- Two of these fix the position of a 96-well plate in its moving carrier: 3,000 a year.
- Datum: the carrier's floor, on which the plate lies.
- Carrier: a 5.98 mm bore runs 3 mm down from the floor. Above the floor the hole widens to 7 mm and opens towards the plate.
- Plate: its vertical edge, 2.4 mm high, must come to rest 3 mm from the bore's axis.
- A spring opposite pushes the plate against both pins with up to 3.5 N in all. The spring's top is 6.2 mm above the floor. A plate lowered by hand must meet the pins first and be guided down by them.
- Room above the floor: 17 mm.
- 70,000 plates in seven years; wiped with water and 70% ethanol.

The pin is a locating face and a guide in one, and both are round, so it is turned from bar. Stainless 303 cuts freely, stands up to ethanol and wears little against plastic plates.

The 6 mm foot is 0.02 mm larger than its bore and is pressed in; a 0.3 mm chamfer starts it straight. The same diameter continues 2 mm above the floor. This upright land puts the plate's edge 3 mm from the axis, and the spring loads each pin with only 3.5 / 2 = 1.75 N.

Above the land, a cone with 15° flanks rises to 8 mm. That is 1.8 mm higher than the spring, so the plate touches the pins first. At the top the flank stands back by 6 x tan 15° = 1.6 mm, and a plate lowered that far out of place still slides down to the land.

CAD program (FreeCAD, mm):

```python
"""Locating pin. Its cone meets the plate before the spring does, and leads it down."""

import math
import FreeCAD as App
import Part
from FreeCAD import Vector

CARRIER_T = 3
LOCATOR_D, LOCATOR_H, LOCATOR_LAND, LOCATOR_ANGLE = 6, 8, 2, 15
EDGE = 0.3

LOCATOR_TIP = LOCATOR_D - 2 * (LOCATOR_H - LOCATOR_LAND) * math.tan(math.radians(LOCATOR_ANGLE))

profile = Part.makePolygon([
    Vector(0, 0, -CARRIER_T),
    Vector(LOCATOR_D / 2 - EDGE, 0, -CARRIER_T),
    Vector(LOCATOR_D / 2, 0, -CARRIER_T + EDGE),
    Vector(LOCATOR_D / 2, 0, LOCATOR_LAND),
    Vector(LOCATOR_TIP / 2, 0, LOCATOR_H),
    Vector(0, 0, LOCATOR_H),
    Vector(0, 0, -CARRIER_T),
])
pin = Part.Face(profile).revolve(Vector(0, 0, 0), Vector(0, 0, 1), 360)

result = pin
Part.show(result)
```
